The column joins a robot arm's base drive to its shoulder drive; 400 a year. Datum: the point where the vertical base axis (z) meets the level shoulder axis (y).

Both drives are alike: flange Ø86, body Ø74 to 83.5 mm behind the output face, then Ø58 to the end at 108 mm, twelve M3 screws on Ø80. The flange's back, which bears on the column, is 20 mm behind the output face. The base drive's output faces down at z = -174, the shoulder's faces sideways at y = 67. The foot ends at z = -165.5 and the upper arm at y = 53; leave 1 mm to each. A lip seal, Ø86.4 to Ø89 and 2 mm deep, sits in each mouth.

A plastic cap closes the shoulder's rear. The middle of the gap under its rim runs from y = -56 at z = -60 to y = -34 at z = 25, then steps to y = -21 above z = 30. Leave 0.5 mm to that line, as the cap does: a foam strip stuck to the column's rim, 1.8 mm wide and 1.5 mm thick, closes the 1 mm gap under the cap. Three M2.5 screws on Ø82 hold it: one below at y = -44, two at y = -34, 17° above level.

Peak torque is 82 Nm about either axis. Splashes; leads run between the drives.

Two barrels that meet at a right angle, hollow right through, are a cored casting: A356, sand cast, with the seats and rims milled.

The drives set the outside. The seal's step is Ø89, so the lower barrel is Ø92 and the shoulder Ø94, joined by a 6 mm fillet. Inside, 7 mm walls leave 2 mm round the Ø74 body in the lower barrel and 3 mm in the shoulder. Strength isn't the limit: 82 Nm bends the Ø92/78 tube with 82,000 / 36,950 = 2.2 MPa.

Behind each flange the wall thickens to a ring 10 mm deep, bored to Ø74, which takes the M3 threads, 7.8 mm deep. The recess in each mouth is Ø86.4, so the flange enters freely and the bore alone centres the drive.

The base drive's seat is cut first, with a 3 mm clocking hole. The part then locates on it while the shoulder is milled, which holds the two axes to each other. Three lugs inside the rear rim take the cap, each with a drilled cone that centres a leg of the cap.

The model, in CadQuery:

```python
"""Column."""

import math
import cadquery as cq

SHOULDER_Z = 220
SEAM = 1  # gap between two links, and under each cover
COLUMN_R = 46
SHOULDER_R = 47
COLUMN_BLEND = 6
WALL = 7
RING, BOLT_DEPTH, PRINT = 10, 7.8, 16  # the ring behind a drive's flange, and its threads; how far a core stands out of its casting
CLOCK_D, CLOCK_DEPTH = 3, 4  # the hole that sets a casting's angle on its milling fixture
RECESS_PLAY, SEAL_SEAT, SEAL_DEPTH = 0.2, 1.5, 2  # round a drive's flange: its recess, and the step that the seam's lip seal is bonded in
RIM_RADIUS = 7
POST_HOLE = 3.2
LUG_W = 7.4
LUG_T = 10
LUG_SPOT = 5.7
LUG_POINT = 118
LUG_SUNK = 1.5
LUG_FLOOR = 10.5
LUG_THREAD = 6.5
LEAD = 0.4
CASE_FLANGE = 4
PITCH = {2.5: 0.45, 3: 0.5}

# The large drive, which both axes use
GEAR_D = 70  # outside diameter of the circular spline
BEARING = 16  # height of the output bearing
BOLTS = 12  # screws into the housing
CASE_D = GEAR_D + 4
BOLT_CIRCLE = GEAR_D + 10
FLANGE_D = GEAR_D + 16
SEAL_R = FLANGE_D / 2 + SEAL_SEAT
SHOULDER = BEARING + CASE_FLANGE

# The shoulder's cap, in the frame of the drive under it
CAP_TOP = 120
CAP_RIM = ((-60, 123), (25, 101), (30, 88), (60, 88))  # as (y, z), falls from the lower barrel's side to a skirt
CAP_CIRCLE = 82  # of its three screws
CAP_LUGS = ((270, 111), (17, 101), (163, 101))  # (angle, z) of their seats in the casting

BASE_OUT = 46
ARM_OUT = 67

# The drives in the housing's frame, and z of the housing's end faces
J1 = cq.Location(cq.Plane((0, 0, BASE_OUT - SHOULDER_Z), (-1, 0, 0), (0, 0, 1)))
J2 = cq.Location(cq.Plane((0, ARM_OUT, 0), (1, 0, 0), (0, -1, 0)))
J1_MOUTH, J2_MOUTH = 9.5, 15


def polar(r, degrees):
    return r * math.cos(math.radians(degrees)), r * math.sin(math.radians(degrees))


def placed(body, at):
    return cq.Workplane(obj=body.val().moved(at))


def turned(*points):
    """A body turned about Z, from (r, z) corners."""
    return cq.Workplane("XZ").polyline(points).close().revolve(360, (0, 0, 0), (0, 1, 0))


def drill(points, d, z, depth):
    return cq.Workplane("XY", origin=(0, 0, z)).pushPoints(points).circle(d / 2).extrude(depth)


def tap(points, size, z, depth, way=-1):
    """Blind threads from z, with the drilled holes under them."""
    core, floor = size - PITCH[size], depth + 2 * PITCH[size]
    return drill(points, size, z, way * depth).union(drill(points, core, z, way * floor))


def barrel(r, z0, z1):
    """A cylinder whose ends, the core prints, are drafted."""
    return turned((0, z0 - 0.1 * r), (r, z0), (r, z1), (0, z1 + 0.1 * r))


def under_rim():
    """All that lies under the cap's rim."""
    corners = [(CAP_RIM[0][0], 20), (CAP_RIM[-1][0], 20), *CAP_RIM[::-1]]
    outline = cq.Wire.makePolygon([cq.Vector(0, y, z) for y, z in corners], close=True)
    outline = outline.fillet2D(RIM_RADIUS, [v for v in outline.Vertices() if (v.Y, v.Z) in CAP_RIM[1:-1]])
    return (
        cq.Workplane("YZ")
        .newObject([outline])
        .toPending()
        .offset2D(-SEAM / 2, "intersection")
        .extrude(60, both=True)
    )


def past_rim():
    """The part of the core that forms the rim under a cap."""
    r = SHOULDER_R + 4
    return turned((0, 40), (r, 40), (r, 160), (0, 160)).cut(under_rim())


def seat_ring(r, wall):
    """The metal round a drive's flange, which takes its screws, and its fillet to the wall."""
    back, inner, fillet = SHOULDER + RING, r - wall + 0.2, 2.5
    return (
        cq.Workplane("XZ")
        .moveTo(0, -40)
        .lineTo(r, -40)
        .lineTo(r, back + 3)
        .lineTo(inner, back + 3)
        .lineTo(inner, back + fillet)
        .tangentArcPoint((inner - fillet, back), relative=False)
        .lineTo(0, back)
        .close()
        .revolve(360, (0, 0, 0), (0, 1, 0))
    )


def mouth(z, r):
    """The stepped opening that a drive goes into, with the seat of the seam's seal."""
    recess, bore = FLANGE_D / 2 + RECESS_PLAY, CASE_D / 2
    return turned(
        (0, -30), (r, -30), (r, z),
        (SEAL_R, z), (SEAL_R, z + SEAL_DEPTH), (recess, z + SEAL_DEPTH),
        (recess, SHOULDER), (bore + LEAD, SHOULDER), (bore, SHOULDER + LEAD),
        (bore, SHOULDER + RING + 1), (0, SHOULDER + RING + 1),
    )


def lugs():
    body = cq.Workplane("XY")
    for angle, z in CAP_LUGS:
        body = body.union(
            cq.Workplane("XY", origin=(0, 0, z + LUG_SUNK))
            .pushPoints([polar(CAP_CIRCLE / 2 + 7, angle)])
            .slot2D(14 + LUG_W, LUG_W, angle)
            .extrude(-LUG_T)
        )
    return body


def seat_rise(d):
    """How far the cone in a lug has risen at that diameter, from the edge of the leg's hole."""
    return (d - POST_HOLE) / 2 / math.tan(math.radians(LUG_POINT / 2))


def column_tee(wall):
    """Two barrels joined with a fillet all round."""
    past = PRINT + 3 * wall
    r, z0, z1 = COLUMN_R - wall, J1_MOUTH - past, SHOULDER_Z - BASE_OUT
    across = barrel(SHOULDER_R - wall, J2_MOUTH - past, CAP_TOP + past)
    upright = turned((0, z0 - 5), (r, z0), (r, z1), (0, z1))
    return (
        placed(across, J2 * cq.Location((0, 0, 0), (0, 0, 1), 90))
        .union(placed(upright, J1))
        .edges("not(%LINE or %CIRCLE)")
        .fillet(COLUMN_BLEND + wall)
    )


room = (
    column_tee(WALL)
    .cut(placed(seat_ring(COLUMN_R, WALL), J1))
    .cut(placed(seat_ring(SHOULDER_R - 1, WALL - 1), J2))
    .cut(placed(lugs(), J2))
    .union(placed(mouth(J1_MOUTH, COLUMN_R + 1), J1))
    .union(placed(mouth(J2_MOUTH, SHOULDER_R + 1), J2))
    .union(placed(past_rim(), J2))
)

column = column_tee(0).cut(room)

# A casting's datum is the seat that is cut first; all else is cut with the casting located on it.
bolt_points = [polar(BOLT_CIRCLE / 2, 180 / BOLTS + 360 * k / BOLTS) for k in range(BOLTS)]
clock_point = [polar(BOLT_CIRCLE / 2, 90)]
bolt_holes = tap(bolt_points, 3, SHOULDER, BOLT_DEPTH, 1)
column = (
    column.cut(placed(bolt_holes, J1))
    .cut(placed(drill(clock_point, CLOCK_D, SHOULDER, CLOCK_DEPTH + 1), J1))
    .cut(placed(drill(clock_point, CLOCK_D - 0.2, SHOULDER, CLOCK_DEPTH + 1.5), J1))
    .cut(placed(bolt_holes, J2))
)

for angle, z in CAP_LUGS:
    x, y = polar(CAP_CIRCLE / 2, angle)
    seat = turned(
        (0, seat_rise(0)), (LUG_SPOT / 2, seat_rise(LUG_SPOT)), (LUG_SPOT / 2, LUG_FLOOR), (0, LUG_FLOOR)
    ).translate((x, y, z))
    column = column.cut(placed(seat, J2)).cut(placed(tap([(x, y)], 2.5, z, LUG_THREAD), J2))

result = column
```
